Carry and shroud the vertical tail thruster of a small underwater vehicle. Two a year.

It bolts to an upright face. Datum there: the middle of the lowest screw row. M3 holes lie at ±10 across, at heights 0, 20 and 40. A 7 mm cable hole is at height 0.5, and a 14 mm hole for a vacuum hose at height 32; both must stay open. The motor's axis stands 114 mm aft.

The motor is 28 in diameter, with four M3 holes in its base, two on a 16 mm circle and two on 19. Shaft end and clip need a 9 mm opening below. A 69 mm propeller turns 29.5 to 47.5 above the base, and the shaft ends at 54. Three leads leave the motor's side and join in a bundle 7 thick and 36 long, which needs shelter.

Thrust is 18 N, up or down. Someone may also lift the vehicle here, with 60 N. Weight in water counts.

Motor seat, shroud and arm have to stay in line, so they are one print, in ASA, which is barely heavier than water.

The duct is 79 outside with a 3.5 wall. Its 72 bore leaves 1.5 mm at the blade tips, and its 72 height covers propeller and shaft. A cross of 6 mm struts carries the motor on a 32 mm hub. Four slots 10 high open the wall beside the motor.

The arm is an open channel, 40 x 26 with 4.5 walls, and the lead joint lies in it. A 60 N lift at the duct's rim acts 132 mm from the end of its floor window, and puts 7.8 MPa in the two walls there.

The foot rises to 64, across the print's layers, where it is weakest. The lowest screw pair therefore sits down in the channel and holds the arm's heel. The hose hole passes between the upper pairs and leaves 4 mm to the nearest screw hole.

The model, in FreeCAD:

```python
"""Tail duct, with the vacuum hose's way through its foot.

The origin lies on the motor's axis, at the underside; x runs forward to the foot, z up. The brief's datum is at (114, 0, 11).
"""

import math
import FreeCAD as App
import Part
from FreeCAD import Vector

PORT, STARBOARD = 1, -1
SIDES = (STARBOARD, PORT)
M3_CLEAR = 3.4
LEAD_IN = 0.5
PITCH = 20
WIRE_HOLE_D = 7
HULL_Z = 105
PORT_CIRCLE_R = 24
DUCT_OD, DUCT_WALL, DUCT_H = 79, 3.5, 72
SLOT_Z, SLOT_H, SLOT_R, POST_W = 9, 10, 2, 22
ARM_REACH, ARM_W, ARM_H, ARM_WALL, ARM_BLEND = 114, 40, 26, 4.5, 14
ARM_WINDOW = (40, 27, 72)  # length, width, distance from the duct's axis
FOOT_T, FOOT_H, FOOT_R, FOOT_HOLE_Z, ARM_EDGE_R = 5, 64, 12, 41, 2
HEEL_Z = FOOT_HOLE_Z - 1.5 * PITCH  # a third row of screws, down in the channel, holds the heel on the upright face: 2.6 MPa across the layers at full thrust, 12 if the vehicle is hauled out by the duct's far rim
SPIDER_H, STRUT_W, HUB_D, MOTOR_Z, LEAD_Z = 8, 6, 32, 8, 11.5
TAIL_Z = 86
MOTOR_D = 28
MOTOR_HOLES = [(d / 2 * math.cos(math.radians(a)), d / 2 * math.sin(math.radians(a))) for a, d in ((45, 16), (135, 19), (225, 16), (315, 19))]
BEARING_OD = 9
HOSE_HOLE_D, HOSE_Z = 14, HULL_Z + PORT_CIRCLE_R  # a vacuum hose goes through the tail to the vent


def square(x, y, across=PITCH, along=PITCH):
    """Four holes round a centre."""
    return [(x + i * across / 2, y + k * along / 2) for i in (-1, 1) for k in (-1, 1)]


HEEL_HOLES = [(s * PITCH / 2, HEEL_Z) for s in SIDES]
FOOT_HOLES = square(0, FOOT_HOLE_Z) + HEEL_HOLES


def side_edges(shape, z):
    """The level edges along the arm's two sides at height z."""
    return [e for e in shape.Edges
            if abs(e.BoundBox.ZMin - z) < 0.1 and abs(e.BoundBox.ZMax - z) < 0.1
            and abs(e.CenterOfMass.y) > ARM_W / 2 - 0.1]


def foot_hole(y, z, d, depth=FOOT_T):
    """A hole from the foot's face back along -x."""
    return Part.makeCylinder(d / 2, depth, Vector(ARM_REACH, y, z), Vector(-1, 0, 0))


def duct_slots():
    """Four windows with round corners, between the posts and the arm."""
    half = DUCT_OD / 2 + SLOT_R
    slots = []
    for x, y_in in ((-half, POST_W / 2), (POST_W / 2, ARM_W / 2)):
        for y in (-half, y_in):
            slot = Part.makeBox(half - POST_W / 2, half - y_in, SLOT_H, Vector(x, y, SLOT_Z))
            slots.append(slot.makeFillet(SLOT_R, [e for e in slot.Edges if e.BoundBox.ZLength < 0.1]))
    return Part.makeCompound(slots)


def make_duct():
    """Duct, motor spider, channel arm and foot in one print; the arm runs along +x."""
    bore, root = DUCT_OD / 2 - DUCT_WALL, ARM_REACH - FOOT_T
    side = [(0, 0), (ARM_REACH, 0), (ARM_REACH, FOOT_H), (root, FOOT_H), (root, ARM_H), (0, ARM_H), (0, 0)]
    profile = Part.Face(Part.makePolygon([Vector(x, -ARM_W / 2, z) for x, z in side]))
    duct = profile.extrude(Vector(0, ARM_W, 0))
    corner = Vector(root, 0, ARM_H)
    duct = duct.makeFillet(ARM_BLEND, [e for e in duct.Edges if e.CenterOfMass.distanceToPoint(corner) < 0.1])
    duct = duct.makeFillet(FOOT_R, side_edges(duct, FOOT_H))
    duct = duct.makeFillet(ARM_EDGE_R, side_edges(duct, ARM_H))  # runs on round the blend and the foot

    channel_w = ARM_W - 2 * ARM_WALL
    duct = duct.cut(Part.makeBox(root, channel_w, FOOT_H, Vector(0, -channel_w / 2, ARM_WALL)))
    length, width, distance = ARM_WINDOW
    window = Part.makeBox(length, width, ARM_WALL, Vector(distance - length / 2, -width / 2, 0))
    window = window.makeFillet(3, [e for e in window.Edges if e.BoundBox.ZLength > ARM_WALL - 0.1])
    duct = duct.cut(window)

    duct = duct.fuse(Part.makeCylinder(DUCT_OD / 2, DUCT_H)).removeSplitter()
    duct = duct.cut(Part.makeCylinder(bore, DUCT_H)).removeSplitter()
    duct = duct.makeFillet(1, [e for e in duct.Edges if e.CenterOfMass.z > DUCT_H - 0.1])
    duct = duct.cut(duct_slots())

    strut_l = 2 * bore + DUCT_WALL
    duct = duct.multiFuse([
        Part.makeBox(strut_l, STRUT_W, SPIDER_H, Vector(-strut_l / 2, -STRUT_W / 2, 0)),
        Part.makeBox(STRUT_W, strut_l, SPIDER_H, Vector(-STRUT_W / 2, -strut_l / 2, 0)),
        Part.makeCylinder(HUB_D / 2, MOTOR_Z + 1),
    ]).removeSplitter()
    # pilot for the motor's base, 0.4 of play
    duct = duct.cut(Part.makeCone(MOTOR_D / 2 + 0.2, MOTOR_D / 2 + 0.2 + LEAD_IN, 1, Vector(0, 0, MOTOR_Z)))
    duct = duct.cut(Part.makeCylinder(BEARING_OD / 2, MOTOR_Z))
    for x, y in MOTOR_HOLES:
        duct = duct.cut(Part.makeCylinder(M3_CLEAR / 2, MOTOR_Z, Vector(x, y, 0)))
    for y, z in FOOT_HOLES:
        duct = duct.cut(foot_hole(y, z, M3_CLEAR))
    duct = duct.cut(foot_hole(0, LEAD_Z, WIRE_HOLE_D, ARM_REACH - bore + 1))  # the motor leads' way
    return duct


duct = make_duct()
duct = duct.cut(foot_hole(0, HOSE_Z - TAIL_Z, HOSE_HOLE_D))

result = duct.removeSplitter()
Part.show(result)
```
